Please design the left side member of a cabinet's welded base. Datum: x = 0 at its inner plane, positive outward; y from the cabinet's front; z from the floor.

It runs from y = 22.9 to 1262.1, between two end plates. Its top is at z = 150, and it must stay within x = 50. Two 38.1 mm square posts stand on it, centred at x = 19, y = 45.4 and 1248.4. Three 38.1 mm square rails butt against its inner plane at y = 200, 600 and 1000, with undersides at z = 108.9. A side panel needs M5 fixing points in the top at x = 19, y = 120, 500, 770 and 1150. Two upright ribs of 3.04 mm plate are welded inside it, across its length, with their front faces at y = 303 and 833; each fork opening ends at one of them.

It is held down by M12 floor anchors. Forks of 125 x 45 mm must also enter from this side. The cabinet weighs 872 kg dry and about 1100 kg wet. Indoor use, 600 a year.

I fold a C from 3.04 mm mild steel, 47 wide and 150 high, with its open side outward so that an anchor can be reached with a spanner. The free edges turn into lips of 32 mm above and 17 mm below, which leaves 101 mm open between them.

Two 160 x 56 fork openings go through the web, 530 mm between centres. Their upper edge is at z = 98, under the rails. Each opening takes about a quarter of the lift: 872 x 9.81/4 = 2.1 kN, doubled for a jolt. The 52 mm of web above it, taken alone as a beam 160 mm long on a 125 mm fork, sees about 76 MPa.

Three 14 mm holes in the lower flange take the anchors. Four 6.4 mm holes in the top take M5 clinch nuts. The blank is laser-cut, bent lips first, welded into the base and powder coated with it.

The model, in FreeCAD:

```python
"""Left channel. The origin is the brief's, but x is reversed: outward is -x."""

import FreeCAD as App
import Part
from FreeCAD import Vector

SKIN = 1.52
PLATE = 3.04
THICK = 6.35
TUBE = 38.1
CLINCH = {3: 4.2, 4: 5.4, 5: 6.4}
DEPTH = 1270
Z_BASE = 150
PLINTH_Y = 15
FORK_W = 160
FORK_H = 56
FORK_Z = 70
CHANNEL_W, LIP_LOW, LIP_HIGH, RIB_Y = 47, 17, 32, (303, 833)
ANCHOR_Y = (175, 645, 1115)
ANCHOR_D = 14
X_IN = 400
X_POST = X_IN + TUBE / 2
BASE_Y0 = PLINTH_Y + SKIN + THICK
BASE_Y1 = DEPTH - SKIN - THICK
SIDE_SCREW_Y = (120, 500, DEPTH - 500, DEPTH - 120)


def fillet_along(shape, axis, radius):
    edges = [e for e in shape.Edges if abs(e.Curve.Direction.dot(axis)) > 0.99]
    return shape.makeFillet(radius, edges)


def make_left_channel():
    length = BASE_Y1 - BASE_Y0
    channel = fillet_along(
        Part.makeBox(CHANNEL_W, length, Z_BASE, Vector(-CHANNEL_W, BASE_Y0, 0)),
        Vector(0, 1, 0),
        2 * PLATE,
    )
    inside = fillet_along(
        Part.makeBox(
            CHANNEL_W - 2 * PLATE,
            length,
            Z_BASE - 2 * PLATE,
            Vector(PLATE - CHANNEL_W, BASE_Y0, PLATE),
        ),
        Vector(0, 1, 0),
        PLATE,
    )
    lip_gap = Part.makeBox(
        PLATE,
        length,
        Z_BASE - LIP_HIGH - LIP_LOW,
        Vector(-CHANNEL_W, BASE_Y0, LIP_LOW),
    )
    forks = [
        fillet_along(
            Part.makeBox(
                PLATE,
                FORK_W,
                FORK_H,
                Vector(-PLATE, y - FORK_W, FORK_Z - FORK_H / 2),
            ),
            Vector(1, 0, 0),
            2,
        )
        for y in RIB_Y
    ]
    # M12 floor anchors
    anchors = [
        Part.makeCylinder(ANCHOR_D / 2, PLATE, Vector(-CHANNEL_W / 2, y, 0))
        for y in ANCHOR_Y
    ]
    screws = [
        Part.makeCylinder(CLINCH[5] / 2, PLATE, Vector(X_IN - X_POST, y, Z_BASE - PLATE))
        for y in SIDE_SCREW_Y
    ]
    return channel.cut(inside).cut(lip_gap).cut(forks + anchors + screws)


result = make_left_channel()
Part.show(result)
```
